Dirty water rises into a pool robot's filter basket through a flat-topped chimney. When the pump stops, this part must close the chimney so that the dirt stays in.

All distances are from a row of five upright pegs, 3.5 mm thick and 36 mm apart.
- The opening is 169.5 mm long, centred on the row, and reaches from 6.7 to 27.9 mm in front of it.
- The chimney's top is 174 mm long and ends 4.3 mm behind the row.
- The basket's wall stands 30 mm in front.
- A strip 9 mm wide will be fixed over the row afterwards; until then the part must stay on its pegs.
- Flow is 2.2 litres a second, upward. It must open the part by itself.
- Chlorinated water, sand and leaves.
- 40,000 a year.

A hinge with a pin would jam with sand, so the part is one sheet that bends along the edge of the fixed strip.

The water passes the opening at 0.0022 / (0.1695 × 0.0212) = 0.6 m/s. Its dynamic pressure of 180 Pa pushes with about 0.65 N. A 1 mm rubber sheet, with a modulus near 5 MPa and 25 mm free, would lift its free edge by about 15 mm under that, so the flow opens it. It is still thick enough to lie flat again.

The sheet is 174 × 34.1 mm. It laps the opening by just over 2 mm at each end and 1.7 mm in front, and stays 0.4 mm off the basket's wall. Holes of 3.2 mm grip the 3.5 mm pegs until the strip is on.

EPDM stands chlorinated water. A flat outline needs only a steel-rule die, not a rubber mould.

The part in OpenSCAD (millimetres):

```openscad
// Intake flap. The row of pegs runs along x at y = -130.5, +y is the front, and the sheet lies on the chimney at z = 0.

$fn = 96;

RISER_X = 85;
INLET_Y = [101, 124];
CHIMNEY_Y = 135;
FLAP_T = 1;
FLAP_PEG = 3.5;
FLAP_PEG_Y = 130.5;
FLAP_PEG_PITCH = 36;
CORNER_R = 3;

near = INLET_Y[0] - 0.1;

module rounded_rectangle(size, r) {
    offset(r = r)
        square([size[0] - 2 * r, size[1] - 2 * r], center = true);
}

module flap_pegs() {
    for (k = [-2:2])
        translate([k * FLAP_PEG_PITCH, -FLAP_PEG_Y])
            children();
}

module flap() {
    linear_extrude(height = FLAP_T)
        difference() {
            translate([0, -(near + CHIMNEY_Y) / 2])
                rounded_rectangle([2 * RISER_X + 4, CHIMNEY_Y - near], CORNER_R);
            flap_pegs()
                circle(r = FLAP_PEG / 2 - 0.15);
        }
}

flap();
```
